This is one segment of the insulation between a furnace's brick wall and its steel casing, at the place where cooling air leaves. Heights count from the segment's foot.

The bricks' outside radius is 635 and the casing's inside radius is 717. Neighbouring segments meet yours on radial planes 15° either side of its middle. A steel ring with an inside radius of 670 hangs over it at 1246. The bricks are laid only after all the segments stand. On the middle line a 95 mm steel air pipe passes through radially at 1055. It sits in a 101.6 mm stub whose weld bead stands on the casing's inner face. Two temperature probes, 8 mm thick, pass through at 485 and 650.

The brick side may reach several hundred degrees. The segment carries only itself and has to go in from above. We need 60 a year.

Ceramic fibre board suits a piece that insulates but carries nothing. It is light, and it can be sawn and cored without tooling, which fits 60 a year.

The stave fills the space between the two radii, 82 mm thick over 30°, with no joint allowance because fibre can be pushed up against fibre. At 1240 high it stops 6 mm under the ring, so it can be lowered in and pushed outward into place.

The air hole is 95 mm, a close fit on the pipe, so that hot air doesn't creep along it. On the casing side it opens at 45° to 117.6 mm in height, and to 113 mm across, because the stave's face curves back there. That gives 8 mm above and below the stub and nearly 6 mm beside it for the weld bead, which would otherwise hold the stave off the casing.

The two probe holes are 12 mm, leaving 2 mm all round the stems so that a probe can be changed without scraping the fibre.

The part in build123d (millimetres):

```python
"""Vent stave."""

import math
from build123d import *

SHELL_R = 725
SHELL_T = 8
SHELL_IN = SHELL_R - SHELL_T
FLOOR_T, BASE_H = 10, 40  # the floor lies on bearers, with air under it
BRICK_OUT = 635
BRICKS, BRICK_JOINT = 12, 2  # of mortar, in the upright joints and in the beds
BRICK_A = 360 / BRICKS
LINING_Z = BASE_H + FLOOR_T
STAVE_H = 1240
BEAD_ROOM = 8
AIR_D = 101.6
LINER_D = 95
VENT_Z = 1105
PROBE_Z = (535, 700)
PROBE_HOLE = 12
UP = (Align.CENTER, Align.CENTER, Align.MIN)
CUT = Mode.SUBTRACT


def sin(degrees):
    return math.sin(math.radians(degrees))


def cos(degrees):
    return math.cos(math.radians(degrees))


def polar(r, azimuth, *z):
    return (r * cos(azimuth), r * sin(azimuth), *z)


def at(z, azimuth=0, r=0, side=0):
    """A place round the furnace's axis, with x pointing outward."""
    return Rot(0, 0, azimuth) * Pos(r, side, z)


def outward(z, azimuth, r, side=0):
    """The same, with z pointing outward and x down."""
    return at(z, azimuth, r, side) * Rot(0, 90, 0)


def sector(inner, outer, angle, joint=0):
    """A part of a ring about +x, less half a joint at each side."""
    apex = joint / 2 / sin(angle / 2)
    far = polar(2 * outer, angle / 2)
    with BuildSketch() as outline:
        Circle(outer)
        Circle(inner, mode=CUT)
        Polygon((apex, 0), (apex + far[0], -far[1]), (apex + far[0], far[1]), align=None, mode=Mode.INTERSECT)
    return outline.sketch


def lining_block(inner, outer, height, holes=(), angle=BRICK_A, joint=BRICK_JOINT):
    """holes: (height, diameter) of radial holes through its middle."""
    with BuildPart() as block:
        extrude(sector(inner, outer, angle, joint), height)
        for z, d in holes:
            with Locations(outward(z, 0, 0)):
                Cylinder(d / 2, 2 * outer, align=UP, mode=CUT)
    return block.part


def make_backing_stave(holes=()):
    return lining_block(BRICK_OUT, SHELL_IN, STAVE_H, [(z - LINING_Z, d) for z, d in holes], joint=0)


stave = make_backing_stave([(z, PROBE_HOLE) for z in PROBE_Z])
z = VENT_Z

with BuildPart() as piece:
    add(stave)
    with Locations(outward(z - LINING_Z, 0, SHELL_IN)):
        CounterSinkHole(LINER_D / 2, AIR_D / 2 + BEAD_ROOM, counter_sink_angle=90)

result = piece.part
```
